A balance's pan plugs into a seat that must give way when someone leans on it. Heights are from the underside of the carrier plate that the seat hangs in.
- Carrier: 2 mm thick, with a 10.6 mm hole. Its underside is flat to 15 mm at each side, and a wall stands 16 mm in front of the axis. Two 3 mm pins point down, 11.5 mm out at left and right.
- A spring of 10.8 mm bore stands on the carrier and pushes up with 5.7 N, 4.5 N net of the pan's and seat's weight. It acts on a DIN 6799 clip, size 8, with its underside at 14.5 mm.
- Pan cone: 7 mm at its large end, at 25.5 mm up; taper 1 in 5 on diameter, 6 mm long. A 2 mm cross pin, 10 mm long, lies 2 mm below that end and keeps the pan square.
- Must hold 2.16 N placed 15 mm off axis, sink 1.5 mm under more, and return.
- Spills possible.
- 3,000 a year.

The seat is a stem with a flange below the carrier. The spring pulls the flange up against the plate, and an overload pushes it off.

Off centre, the seat tips about the flange's far edge, so the flange's radius sets what it holds. At 15 mm that is 4.5 x 15 / (15 + 15) = 2.25 N, just enough. There is no room for more, with the flat ending at 15 mm and the wall at 16 mm. So the flange is 30 mm across and 2 mm thick.

The stem is 10 mm in the 10.6 mm hole, loose enough to sink and tilt. Holes of 3.2 mm ride on the pins and stop it turning. Above, a cross slot 2.1 mm wide takes the cone's pin.

It is turned from 303 stainless, which machines well and stands spills, with stem and taper true to each other. A relief 1.5 mm deep under the taper keeps the cone from bottoming before it seats.

The part in build123d (millimetres):

```python
"""Pan seat. The spring holds its flange up against the carrier, on two loose pins. Overloaded, it sinks or tilts until the pan lands"""

from math import radians, tan
from build123d import *

SIDES = (-1, 1)
CUT = Mode.SUBTRACT


def pairs(x, *ys):
    return [(s * x, y) for y in ys for s in SIDES]


DOWEL = 3
CONE_D = 7
CONE_L = 6
CONE_TAPER = 1 / 5
KEY_D = 2
KEY_Z = -2
SEAT_D = 10
SEAT_H = 25.5
FLANGE_D = 30
FLANGE_T = 2
SEAT_PINS = pairs(11.5, 0)
CLIP_Z = 14.5


def block(x0, x1, y0, y1, z0, z1, mode=Mode.ADD):
    with Locations(((x0 + x1) / 2, (y0 + y1) / 2, (z0 + z1) / 2)):
        Box(abs(x1 - x0), abs(y1 - y0), abs(z1 - z0), mode=mode)


def posts(points, d, z0, z1, draft=0, mode=Mode.ADD, on=Plane.XY):
    """Bosses or holes, d across at z0, that widen by their draft toward z1."""
    h = abs(z1 - z0)
    with Locations(*[on.location * Pos(*p, (z0 + z1) / 2) * Rot(180 * (z1 < z0), 0, 0) for p in points]):
        if draft:
            Cone(d / 2, d / 2 + h * tan(radians(draft)), h, mode=mode)
        else:
            Cylinder(d / 2, h, mode=mode)


def holes(points, d, z0, z1, draft=0, on=Plane.XY):
    posts(points, d, z0, z1, draft, CUT, on)


def turned(*profile):
    with BuildPart() as piece:
        with BuildSketch(Plane.XZ):
            Polygon(*profile, align=None)
        revolve(axis=Axis.Z)
    return piece.part


def tube(d, bore, h):
    return turned((bore / 2, 0), (d / 2, 0), (d / 2, h), (bore / 2, h))


CONE_END = CONE_D / 2 - CONE_L * CONE_TAPER / 2
KEY_SLOT = SEAT_H + KEY_Z - KEY_D / 2 - 0.5

with BuildPart() as seat:
    posts([(0, 0)], FLANGE_D, -FLANGE_T, 0)
    posts([(0, 0)], SEAT_D, 0, SEAT_H)
    add(turned((0, SEAT_H), (CONE_D / 2, SEAT_H), (CONE_END, SEAT_H - CONE_L), (CONE_END, SEAT_H - CONE_L - 1.5), (0, SEAT_H - CONE_L - 1.5)), mode=CUT)
    block(-SEAT_D, SEAT_D, -KEY_D / 2 - 0.05, KEY_D / 2 + 0.05, KEY_SLOT, SEAT_H, CUT)
    holes(SEAT_PINS, DOWEL + 0.2, -FLANGE_T, 0)
    with Locations((0, 0, CLIP_Z - 0.1)):
        add(tube(12, 8, 1.1), mode=CUT)  # DIN 6799 groove

result = seat.part
```
